The two undriven wheels of a rail cart each turn together with a short axle. Design that axle. Positions are from the wheel's middle.

- Wheel: bore 45 H7 with a keyway for a 14 x 9 key, hub 70 mm long. It must be held both ways along the axle, yet come off for a new tyre.
- Bearings: two units with 45 mm bores on walls either side. Their inner rings reach from 63 to 112 mm and clamp with grub screws.
- The walls' inner faces are 45 mm from the middle.
- Load: 12.7 kN on the wheel, rotating bending; no drive torque.
- Dusty hall, sixteen hours a day. 80 pieces a year.

With the load taken in the middle of the wheel and the bearings' rings centred 175 mm apart, the axle bends with 12.7 × 175/4 = 556 N m. Over the keyway that is about 73 MPa, which C45 endures without hardening.

The wheel sits between a collar and a circlip. The collar is 55 mm in diameter and 8 wide, and ends 2 mm short of the wall. On the other side a standard circlip sits in a groove of 42.5 mm, right at the hub's face, where the bending is lower. With the bearing on that side and the circlip off, the wheel slides free.

The keyway is closed at both ends and 56 mm long, so it stays inside the hub. At 230 mm the axle ends just outside the bearings' rings, and 1 mm chamfers lead them on.

It is turned in two chuckings, with a centre hole in each end, and the keyway is milled.

The part in CadQuery (millimetres):

```python
"""Idler axle."""

import cadquery as cq

UP = (0, 0, 1)
RIGHT = (1, 0, 0)
KEYS = {45: (14, 9, 5.5, 3.8), 40: (12, 8, 5, 3.3)}  # DIN 6885 by shaft: width, height, depth in the shaft and in the hub
WHEEL_W = 70
AXLE_D = 45
AXLE_END = 115
COLLAR_D = 55
COLLAR_W = 8
CLIP_D = 42.5
CLIP_SLOT = 1.85
WHEEL_KEY = 56


def spun(points):
    """Revolves corners (radius, z) about z."""
    return cq.Workplane("XZ").polyline(points).close().revolve(360, (0, 0, 0), (0, 1, 0))


def keyways(d, seats):
    """Closed keyways (middle, length) on the +x side of a shaft along z."""
    width, _, depth, _ = KEYS[d]
    cutters = cq.Workplane("XY")
    for z, length in seats:
        seat = cq.Plane(origin=(d / 2 - depth, 0, z), xDir=UP, normal=RIGHT)
        cutters = cutters.add(cq.Workplane(seat).slot2D(length, width).extrude(depth))
    return cutters.combine()


IDLER_SEATS = [(0, WHEEL_KEY)]
inner_end = AXLE_END

r, wheel = AXLE_D / 2, WHEEL_W / 2
shaft = spun([
    (0, 4 - inner_end), (2.3, -inner_end), (r - 1, -inner_end), (r, 1 - inner_end),
    (r, -wheel - COLLAR_W), (COLLAR_D / 2, -wheel - COLLAR_W), (COLLAR_D / 2, -wheel), (r, -wheel),
    (r, wheel), (CLIP_D / 2, wheel), (CLIP_D / 2, wheel + CLIP_SLOT), (r, wheel + CLIP_SLOT),
    (r, AXLE_END - 1), (r - 1, AXLE_END), (2.3, AXLE_END), (0, AXLE_END - 4),
])

result = shaft.cut(keyways(AXLE_D, IDLER_SEATS))
```
